Cameras hang under a drone on two round rails, each held at two points in soft rings that damp vibration. This part holds one ring; 800 are needed a year.

- Datum: the rail's axis, which is level.
- The floor plate's underside lies 12 mm above it.
- The ring has a waist 14.2 mm across between two lips 17 mm across. The lips are 6 mm apart, and the ring must sit tight and not be cut.
- Two M3 screws come down through the floor, 8 mm either side of the axis, and reach 4.5 mm below its underside.
- The payload pulls down with 168 N in a hard landing.
- The ring is pushed in by hand, along the rail's direction.

The load is small: beside the bore the metal sees 168 N / 48 mm² = 3.5 MPa. The shape follows from the ring and the screws.

The hanger is milled from 6061 plate to 6 mm, the distance between the ring's lips. That also leaves 1.5 mm on either side of an M3 thread.

The 14 mm bore squeezes the 14.2 mm waist, and 0.4 mm chamfers on both rims keep them from cutting the rubber as it goes in.

Below, the outline is a 22 mm round about the bore. Above, it runs straight up to a flat 12 mm over the axis, which seats on the floor. At 22 mm wide it has 1.5 mm outside each thread. The two holes are tapped 6 mm deep, enough for the screws' 4.5 mm, and end clear of the bore.

CAD program (CadQuery, mm):

```python
"""Rail hanger."""

import cadquery as cq

M3 = 3
TAP_DRILL, SHORT_THREAD, UNDER_TAP = 2.5, 6, 1  # blind M3 holes
LEAD_IN = 0.4
RAIL_DROP = 12
HANGER_D = 22
HANGER_T = 6
HANGER_BORE = 14
HANGER_SCREW_PITCH = 16

hanger = (
    cq.Workplane("YZ")
    .moveTo(HANGER_D / 2, 0)
    .lineTo(HANGER_D / 2, RAIL_DROP)
    .lineTo(-HANGER_D / 2, RAIL_DROP)
    .lineTo(-HANGER_D / 2, 0)
    .threePointArc((0, -HANGER_D / 2), (HANGER_D / 2, 0))
    .close()
    .moveTo(0, 0)
    .circle(HANGER_BORE / 2)
    .extrude(HANGER_T / 2, both=True)
    .edges(cq.selectors.RadiusNthSelector(0))
    .chamfer(LEAD_IN)
    .faces(">Z")
    .workplane(origin=(0, 0, RAIL_DROP))
    .pushPoints([(0, -HANGER_SCREW_PITCH / 2), (0, HANGER_SCREW_PITCH / 2)])
    .cboreHole(TAP_DRILL, M3, SHORT_THREAD, SHORT_THREAD + UNDER_TAP)
)

result = hanger
```
